At each end of a transfer car's track, two of these hold a hydraulic absorber and form the car's solid stop. Each stands on a rail bar 60 mm wide. The absorber's body is threaded M33 × 1.5, with its axis along the rail and 33 mm above the rail's top. Its 25 mm head must sink behind the block's face, so that the car's flat end beam meets the block 1 mm before the 50 mm stroke ends; head and neck then take up 15 mm in front of the body, whose thread begins 3 mm further in. One absorber may have to take the whole impact, 9.3 kN along its axis. A bumper passes 73 mm above the rail's top and sags by up to 11 mm. The hall is dry, and 48 are needed a year.

The block is mount and stop in one: a single tapped hole holds the absorber's body and takes in its head, and the face round it stops the car. I saw it from 60 × 50 mm flat S235 bar to a height of 55 mm, which stays 7 mm under the sagging bumper, then drill and tap it M33 × 1.5 right through.

The absorber goes in from behind until its body lies 16 mm behind the face. Its head and neck then have their 15 mm, with the last 1 mm of stroke unused. With 60 mm of length, about 40 mm of thread still engages: 9,300 N over π × 33 × 40 mm is some 2 MPa on the full cylinder, and a few times that at the thread roots is still low.

The hole leaves 5.5 mm of steel above it and 8.5 mm at each side. The 50 mm width leaves 5 mm of rail on either side for a weld. Both mouths are countersunk 0.5 mm to start the thread.

The model, in build123d:

```python
"""Stop block. Tapped M33 x 1.5 for the shock absorber, whose head sinks into the hole; the +x face is the car's fixed stop. The origin is the block's middle, 27.5 above the rail's top; z points up"""

import math
from collections import namedtuple
from build123d import *

BAR_H = 20
STRIP_T = 5
RAIL_Z = STRIP_T + BAR_H
STOP_W, STOP_H, STOP_LENGTH, STOP_MOUTH = 50, 55, 60, 0.5  # low enough for the bumper to pass over
BUFFER_D = 33
BUFFER_Z = 58
COARSE = {3: 0.5, 4: 0.7, 5: 0.8, 6: 1, 8: 1.25, 10: 1.5, 12: 1.75, 14: 2, 16: 2, 20: 2.5}
SUNK_D = 8.96
ON = (Align.CENTER, Align.CENTER, Align.MIN)
PX = (1, 0, 0)
NX = (-1, 0, 0)
PY = (0, 1, 0)
PZ = (0, 0, 1)
SIDES = (-1, 1)  # the block's back and its stop face
Bore = namedtuple("Bore", "at along d depth kind", defaults=["drill"])  # kind: drill, blind, tap, blind tap, fine tap, ream or sink


def at(x, y, z, up=PZ, across=None):
    """A place whose z points along up, and its x along across."""
    return Plane((x, y, z), across or (PZ if up[0] and up[1] else PY if up[0] else PX), up).location


def tap_drill(d):
    return round(d - COARSE.get(d, 0), 1)


def pilot_depth(d, depth):
    return depth + 3 * COARSE[d]


def drill(bores):
    """Cuts a list of holes into the piece in hand."""
    for bore in bores:
        with Locations(at(*bore.at, bore.along)):
            Cylinder(bore.d / 2, bore.depth, align=ON, mode=Mode.SUBTRACT)
            if bore.kind == "sink":
                Cone(SUNK_D / 2, bore.d / 2, (SUNK_D - bore.d) / 2, align=ON, mode=Mode.SUBTRACT)
            if bore.kind in ("blind", "blind tap"):
                pilot, depth = (bore.d, bore.depth) if bore.kind == "blind" else (tap_drill(bore.d), pilot_depth(bore.d, bore.depth))
                Cylinder(pilot / 2, depth, align=ON, mode=Mode.SUBTRACT)
                with Locations((0, 0, depth)):
                    Cone(pilot / 2, 0, 0.3 * pilot, align=ON, mode=Mode.SUBTRACT)


Tube = namedtuple("Tube", "w h wall r length start end", defaults=[0, 0])  # w along y, h along z, mitres in degrees


def sawn(tube, bores=()):
    """A length of box section, or of flat bar if it has no wall, along x about its middle."""
    with BuildPart() as piece:
        with BuildSketch(Plane.YZ):
            if tube.wall:
                RectangleRounded(tube.w, tube.h, tube.r)
                RectangleRounded(tube.w - 2 * tube.wall, tube.h - 2 * tube.wall, tube.r - tube.wall, mode=Mode.SUBTRACT)
            else:
                Rectangle(tube.w, tube.h)
        extrude(amount=tube.length / 2 + tube.w, both=True)
        for way, mitre in ((-1, tube.start), (1, tube.end)):
            split(bisect_by=Plane((way * tube.length / 2, 0, 0), z_dir=(-way, way * math.tan(math.radians(mitre)), 0)))
        drill(bores)
    return piece.part


STOP_BLOCK = Tube(STOP_W, STOP_H, 0, 0, STOP_LENGTH)
STOP_BORE_Z = BUFFER_Z - RAIL_Z - STOP_H / 2
STOP_BORES = [Bore((STOP_LENGTH / 2, 0, STOP_BORE_Z), NX, BUFFER_D, STOP_LENGTH, "fine tap")]

with BuildPart() as block:
    add(sawn(STOP_BLOCK, STOP_BORES))
    with Locations(*[at(way * STOP_LENGTH / 2, 0, STOP_BORE_Z, (-way, 0, 0)) for way in SIDES]):
        Cone(BUFFER_D / 2 + STOP_MOUTH, BUFFER_D / 2, STOP_MOUTH, align=ON, mode=Mode.SUBTRACT)

result = block.part
```
